On its drive side, a robot carriage stands on two uprights, one near each end, which join the carrier plate below to the deck above and take up to 12 kN and 2 kN m of sideways bending each. With the underside of the carrier's stiffening bar as datum, that bar fills the first 35 mm of height, the carrier's edge lies from 35 to 65 mm up and leaves 191 mm of length free for the upright, and the deck bears 265 mm up, with M12 screws at the middle and 80 mm to each side that reach 25 mm in, and a 10 mm dowel 40 mm from the middle toward the carriage's end. Two ribs, 35 mm deep and 40 mm wide, back its inner face at its edges; the yearly need is 120.

Bending governs here, and the ribs carry most of it. The upright is 190 mm long and 25 mm thick, with an 80 × 70 mm hand hole. Alone, the 110 mm of steel beside the hole would see 2 kN m / 11,460 mm³, about 175 MPa. Ribs and wall together, 80 mm wide and 60 mm deep, bring that down to about 42 MPa.

The 25 mm also leaves 6.5 mm of steel on each side of the M12 threads in the top edge. These are 28 mm deep for 25 mm of screw.

I cut it from S355 by laser and weld it to carrier, bar and ribs. Welding pulls the top edge out of line, so the carriage side is stress-relieved first, then milled to 265 mm and tapped. The dowel hole comes last, reamed through the deck once that is lined up and screwed down. No loose tolerance then lies between the two.

The model, in build123d:

```python
"""Wall leg."""

from build123d import *

UNDER = (Align.CENTER, Align.CENTER, Align.MAX)
PITCH = {4: 0.7, 5: 0.8, 6: 1, 8: 1.25, 10: 1.5, 12: 1.75, 16: 2}
TAP_DRILL = {4: 3.3, 5: 4.2, 6: 5, 8: 6.8, 10: 8.5, 12: 10.2, 16: 14}
DRILL_POINT = 0.3  # height of a 118 degree point, in diameters
LEAD_IN = 0.5
REAM_STOCK = 0.2
PIN_ROOM = 2
WALL_T = 25
WALL_H = 265
LEG_L = 190
HAND_HOLE_L, HAND_HOLE_H, HAND_HOLE_R, HAND_HOLE_Z = 80, 70, 15, 129  # over the wall's lower edge
LEG_SCREW_YS = (-80, 0, 80)
LEG_PIN_YS = [40]
WALL_THREAD = 28
WALL_PIN_D = 10
WALL_PIN_DEPTH = 15


def drill_depth(size, thread):
    return thread + 3 * PITCH[size]


def blind_hole(d, depth):
    """A drilled or reamed hole with the drill's point, at each current place."""
    Hole(d / 2, depth)
    with Locations((0, 0, -depth)):
        Cone(0, d / 2, DRILL_POINT * d, align=UNDER, mode=Mode.SUBTRACT)


def tapped_hole(size, thread):
    Hole(size / 2, thread)
    blind_hole(TAP_DRILL[size], drill_depth(size, thread))


def lead_in(d):
    """The chamfer at the mouth of a bore."""
    Cone(d / 2, d / 2 + LEAD_IN, LEAD_IN, align=UNDER, mode=Mode.SUBTRACT)


def pin_hole(d, depth):
    """A reamed blind hole for a dowel that goes in to a depth."""
    Hole(d / 2, depth + PIN_ROOM)
    blind_hole(d - REAM_STOCK, depth + PIN_ROOM)
    lead_in(d)


def wall_top(screw_ys):
    with Locations(*[(0, y, WALL_H) for y in screw_ys]):
        tapped_hole(12, WALL_THREAD)


def wall_outline(length, hand_hole_ys, height=WALL_H):
    with BuildSketch() as outline:
        Rectangle(length, height, align=(Align.CENTER, Align.MIN))
        with Locations(*[(y, HAND_HOLE_Z) for y in hand_hole_ys]):
            RectangleRounded(HAND_HOLE_L, HAND_HOLE_H, HAND_HOLE_R, mode=Mode.SUBTRACT)
    return outline.sketch


with BuildPart() as leg:
    extrude(Plane.YZ * wall_outline(LEG_L, [0]), amount=WALL_T / 2, both=True)
    wall_top(LEG_SCREW_YS)
    with Locations(*[(0, y, WALL_H) for y in LEG_PIN_YS]):  # drilled and reamed through the deck, once that is lined up and screwed down
        pin_hole(WALL_PIN_D, WALL_PIN_DEPTH)

result = leg.part
```
